- Carries 13 W from a controller's lid to the heat sink above it, losing no more than 5 K.
- Lid: flat, nickel-plated, 25 mm square. The sink's underside is flat and wider than the lid on every side.
- Four springs press the sink down with 32 N in all. The finished gap between the two faces should be 0.4 mm.
- The part must stay on the sink by itself while the sink is turned over and lowered.
- Runs at up to about 100 °C for five years, with no maintenance.
- 50,000 a year.

A filled silicone sheet suits this joint better than grease: it comes at a set thickness, takes up small height errors, and its own tack holds it to the sink during assembly.

Stock 0.5 mm sheet squeezes to the 0.4 mm gap. The 32 N over 24 x 24 mm gives 0.056 MPa, so the grade has to be a soft one. At 3 W/mK the pad's resistance is 0.0004 / (3 x 0.000576) = 0.23 K/W, which costs 3 K at 13 W.

It is 24 mm square, so it can be placed 0.5 mm off centre and still lie wholly on the lid. A steel-rule die cuts it on its liner. The 1 mm corner radii suit a bent rule and leave no sharp corner to lift when the liner is peeled.

CAD program (CadQuery, mm):

```python
"""Thermal pad."""

import cadquery as cq

PAD_W = 24
PAD_T = 0.5
PAD_R = 1

result = (
    cq.Workplane("XY")
    .box(PAD_W, PAD_W, PAD_T, centered=(True, True, False))
    .edges("|Z")
    .fillet(PAD_R)
)
```
